A grease-filled gear case on the robot's flipper drive is open at the front, where a 25 mm shaft comes out. Close it, and keep grease in and dust out while the shaft turns at up to 26° a second.

Measure from the case's front face, outward along the shaft's axis. The case has an 84 mm bore and four M3 threads on a 92 mm circle. Inside, a clutch nut 52 mm across stands 2 mm out of the face, and its 40 mm hub stands 8 mm out; both turn. A lug on the case leaves a radius of 50.3 mm free round the axis. The next thing on the shaft is an encoder, 43 mm out. Use a 25 x 35 x 7 lip seal. The shaft has its own bearings, so the only load is the seal's. Two are needed a year.

Everything here is round about one axis, so the lid is turned from aluminium 6061 bar and its four holes are drilled in a jig.

The seal must run true to a shaft that the lid doesn't carry. A spigot of 83.94 mm, 2 mm long, therefore centres the lid in the case's bore. The flange is 3 mm thick and 99 mm across, which just passes the lug. It is set on flange sealant.

The middle bulges outward over the clutch. Its pocket narrows in a cone, and leaves 2 mm round the nut and 1 mm in front of the hub. A cone with a wall of about 2.8 mm joins the flange to the seal's seat, so the lid stands only 17.5 mm out of the case. The seat is 35 mm across and 7 mm deep, open to the outside, so the seal is pressed in from there. Behind it the bore clears the shaft by 1.5 mm.

The model, in build123d:

```python
"""Gear lid. Shuts the gear case over the clutch's nut, with a lip seal on the flipper shaft.
z starts at the middle of the worm wheel inside the case: the case's front face lies on z = -22, and outward is -z."""

import math
from build123d import *

PITCH = {2.5: 0.45, 3: 0.5, 4: 0.7, 5: 0.8, 6: 1.0, 8: 1.25}  # ISO metric coarse
CLEARANCE = {2.5: 2.9, 3: 3.4, 4: 4.5, 5: 5.5, 6: 6.6, 8: 9.0}
CAP_HEAD = {2.5: 4.5, 3: 5.5, 4: 7, 5: 8.5, 6: 10, 8: 13}  # ISO 4762
SUNK_HEAD = 2.24  # ISO 10642, times the thread
SLIP = 0.06  # off the diameter of a spigot or a shaft that is pushed in by hand
LEAD_IN = 0.5
SHAFT_D = 25
GEAR_ROOM, GEAR_WALL, GEAR_ROOM_Z, GEAR_LID_PCD = 84, 3, (-22, 12.5), 92  # the closed case round the wheel; z from the middle of the wheel
GEAR_SEAL, GEAR_SEAL_Z = (25, 35, 7), -39.5
SLIP_HUB_Z = (-30, 14)
SLIP_NUT_Z = (-24, -17)


def polar(r, angle):
    return r * math.cos(math.radians(angle)), r * math.sin(math.radians(angle))


def circle(d, count=4, start=45):
    """Points on a bolt circle."""
    return [polar(d / 2, start + 360 * k / count) for k in range(count)]


def spots(way, points):
    """Places at 3D points, with z along the way that a face looks."""
    return [Plane(point, z_dir=way).location for point in points]


def below(z, points):
    return spots((0, 0, -1), [(x, y, z) for x, y in points])


def chamfered(corners):
    """A corner (r, z, c) is broken by c along both of its edges."""
    points = []
    for before, corner, after in zip(corners[-1:] + corners[:-1], corners, corners[1:] + corners[:1]):
        if len(corner) == 2:
            points.append(corner)
            continue
        for other in (before, after):
            share = corner[2] / math.dist(other[:2], corner[:2])
            points.append((corner[0] + (other[0] - corner[0]) * share, corner[1] + (other[1] - corner[1]) * share))
    return points


def spun(corners):
    return Solid.revolve(Face(Wire.make_polygon([(r, 0, z) for r, z in chamfered(list(corners))])), 360, Axis.Z)


def turned(*corners):
    """Revolves a half section (r, z) about z."""
    with BuildSketch(Plane.XZ) as section:
        Polygon(*chamfered(list(corners)), align=None)
    revolve(section.sketch, Axis.Z)


def drill_point(d):
    return d / 2 / math.tan(math.radians(59))


def holes(kind, size, places, depth, blind=False, recess=0):
    """Holes down from each place. "drilled" and "reamed" take a diameter; "clear", "sunk", "counterbored" and "tapped" a thread."""
    d = CLEARANCE[size] if kind in ("clear", "sunk", "counterbored") else size
    wall = [(d / 2, 0), (d / 2, -depth)]
    if kind == "sunk":
        wall[:1] = [(SUNK_HEAD * size / 2, 0), (d / 2, (d - SUNK_HEAD * size) / 2)]
    if kind == "counterbored":
        wall[:1] = [(CAP_HEAD[size] / 2 + 0.5, 0), (CAP_HEAD[size] / 2 + 0.5, -recess), (d / 2, -recess)]
    if blind and kind == "tapped":
        d = size - PITCH[size]
        wall += [(d / 2, -depth), (d / 2, -depth - 2 * PITCH[size])]
    cutter = spun([(0, 0), *wall, (0, wall[-1][1] - (drill_point(d) if blind else 0))])
    add([cutter.moved(place) for place in places], mode=Mode.SUBTRACT)


GEAR_LID_SCREWS = circle(GEAR_LID_PCD)

face, spigot, rim, seat, nut = GEAR_ROOM_Z[0], (GEAR_ROOM - SLIP) / 2, GEAR_LID_PCD / 2 + 3.5, GEAR_SEAL[1] / 2, SLIP_NUT_Z[0] - 1
shoulder, bore = GEAR_SEAL_Z + GEAR_SEAL[2], SHAFT_D / 2 + 1.5
with BuildPart() as lid:
    turned((seat, GEAR_SEAL_Z, LEAD_IN), (21, GEAR_SEAL_Z, LEAD_IN), (21, face - GEAR_WALL - 11), (32, face - GEAR_WALL), (rim, face - GEAR_WALL, 0.3), (rim, face), (spigot, face), (spigot, face + 2, LEAD_IN),
           (spigot - 3, face + 2), (spigot - 3, face), (28, face), (28, nut), (22, SLIP_HUB_Z[0] - 1), (bore, SLIP_HUB_Z[0] - 1), (bore, shoulder), (seat, shoulder))
    holes("clear", 3, below(face - GEAR_WALL, GEAR_LID_SCREWS), GEAR_WALL)

result = lid.part
```
